Main shaft of a driven climbing wheel. Depths in mm from its front end, which is flush with the wheel's guide.

- 0 to 5: plain 8 mm bore in resin.
- 18.1 to 28.1: plastic bush, 8 mm bore, turning on the shaft.
- 28.3 to 40.3: sun gear, 10 mm bore with two flats 8.2 apart; the shaft drives it.
- 41.8 to 46.8: ball bearing, 8 mm bore.
- 49.8 to 54.8 and 73.2 to 78.2: the two bearings that carry the shaft, 8 mm bore, with loose spacers before, between and behind.
- 81.2 to 92.7: drive gear, 8 mm bore with two flats 6 apart; it drives the shaft.

Everything behind the sun must be clamped together axially and come off from the rear. Loads are 1.4 N m, and 30 N across the wheel at depth 8.2. The front end is in view. Five a year.

Bending is worst at the front carrying bearing, at depth 52.3: 30 N × 44.1 mm on an 8 mm section gives 26 MPa. The torque adds 14 MPa in shear. C45 steel has ample margin. It is turned on centres from both ends, so that all seats are in line, then blackened for looks.

A 10 mm seat from 28.3 to 41.8 carries the sun on two milled flats. Its rear shoulder is the stop for the whole stack: inner rings, spacers and drive gear push against it.

The clamp is one M3 screw in the rear end. The shaft stops at 92.5, 0.2 mm short of the gear's face, so the screw's washer presses on the gear and not on the shaft. Two flats at the rear take the torque, so the screw does not have to.

The front is turned for a running fit: 7.96 mm in standard 8 mm bores, so the clearance comes off the shaft.

CAD program (FreeCAD, mm):

```python
"""Shaft. Origin at its front end."""

import math
import FreeCAD as App
import Part
from FreeCAD import Vector

GUIDE_T = 5
PLAY = 0.2  # a side, on printed slides
GAP = 0.3  # between printed layers that pass each other
LEG_Y = 14.5  # middle plane of the legs
SPOKE_T = 6
LINK_T = 2.8  # of each eye
LINK_PASS = 0.7  # between two eyes that pass each other
SPIRAL_T = 5
ARBOR = (10, 4)  # radius and height of the hub round the bush
PLANET_FACE = 8
PIN_COLLAR = (6, 1.8)  # keeps the pin between plate and planet
PLANET_FLOAT = 0.4
THRUST_WASHER = (3.2, 7, 0.5)
PLATE_T = 2.5
BEARING = (8, 16, 5)  # 688
BEARING_LIP = (14, 1.2)
BUSH = (8, 10, 10, 15, 1)  # bore, outside, length, flange, its thickness
SHAFT_D = 8
SHAFT_UNDER = 0.04  # the front journal's clearance comes off the shaft
SHAFT_CHAMFER = 0.4
SEAT_D = 10
SEAT_FLATS = 8.2  # across its two flats
CENTRE_HOLE = (2, 60)
SEAT_UNDER = 0.04
END_FLATS = 6  # across the two flats that the drive gear sits on
END_SHORT = 0.2  # of the drive gear's face, so that the end screw clamps gear, spacers and inner rings
END_SCREW = (3, 8)
END_TAP = (2.5, 11)  # drill and its full depth
END_THREAD = 9
SHORT_SPACER = 3
END_FLOAT = 0.2  # of the outer rings in the bracket
DRIVE_FACE = 8
DRIVE_HUB = (16, 3.5)
BEARING_FLANGE = (18, 1.1)  # F688
HOUSING = (11.5, 26)  # radius and length of the tube that holds both bearings
SPOKE_FRONT, SPOKE_BACK = LEG_Y - SPOKE_T / 2, LEG_Y + SPOKE_T / 2
GUIDE_Y = SPOKE_FRONT - PLAY - GUIDE_T
LINK_Y = SPOKE_BACK + GAP
LINK_FULL = 2 * LINK_T + LINK_PASS
STEP_Y = LINK_Y + LINK_FULL
SPIRAL_Y = STEP_Y + GAP
ARBOR_END = SPIRAL_Y + SPIRAL_T + ARBOR[1]
PLATE_Y = ARBOR_END + GAP
PLANET_Y = PLATE_Y + PLATE_T + PIN_COLLAR[1] + PLANET_FLOAT / 2
WALL_Y = PLANET_Y + PLANET_FACE + PLANET_FLOAT / 2 + THRUST_WASHER[2]
SEAT_Y = ARBOR_END + BUSH[4] + PLAY
BEARING_Y = WALL_Y + BEARING_LIP[1]
CAP_Y = BEARING_Y + BEARING[2]
FRONT_BEARING_Y = CAP_Y + SHORT_SPACER
LONG_SPACER = HOUSING[1] - 2 * (BEARING[2] - BEARING_FLANGE[1]) + END_FLOAT
REAR_BEARING_Y = FRONT_BEARING_Y + BEARING[2] + LONG_SPACER
DRIVE_Y = REAR_BEARING_Y + BEARING[2] + SHORT_SPACER
DRIVE_END = DRIVE_Y + DRIVE_HUB[1] + DRIVE_FACE
SHAFT_END = DRIVE_END - END_SHORT
END_FLATS_Y = DRIVE_Y - 0.5

journal, seat, rear = (SHAFT_D - SHAFT_UNDER) / 2, (SEAT_D - SEAT_UNDER) / 2, SHAFT_D / 2
seat_from, seat_to, flats, end = (y - GUIDE_Y for y in (SEAT_Y, BEARING_Y, END_FLATS_Y, SHAFT_END))
c, centre, thread = SHAFT_CHAMFER, CENTRE_HOLE[0] / 2, END_SCREW[0] / 2
deep = centre / math.tan(math.radians(CENTRE_HOLE[1] / 2))
points = [(0, deep), (centre, 0), (journal - c, 0), (journal, c), (journal, seat_from), (seat - c / 2, seat_from), (seat, seat_from + c / 2),
          (seat, seat_to - c / 2), (seat - c / 2, seat_to), (rear, seat_to), (rear, end - c), (rear - c, end), (0, end), (0, deep)]
profile = Part.Face(Part.makePolygon([Vector(x, 0, z) for x, z in points]))
shaft = profile.revolve(Vector(0, 0, 0), Vector(0, 0, 1), 360)

# two flats that drive the sun gear, two that the drive gear turns, and the end screw's thread
for across, start, stop in ((SEAT_FLATS, seat_from, seat_to), (END_FLATS, flats, end)):
    half = (across - SEAT_UNDER) / 2
    for x in (half, -half - SEAT_D):
        shaft = shaft.cut(Part.makeBox(SEAT_D, SEAT_D, stop - start, Vector(x, -SEAT_D / 2, start)))
for radius, depth in ((thread, END_THREAD), (END_TAP[0] / 2, END_TAP[1])):
    shaft = shaft.cut(Part.makeCylinder(radius, depth, Vector(0, 0, end - depth)))

result = shaft
Part.show(result)
```
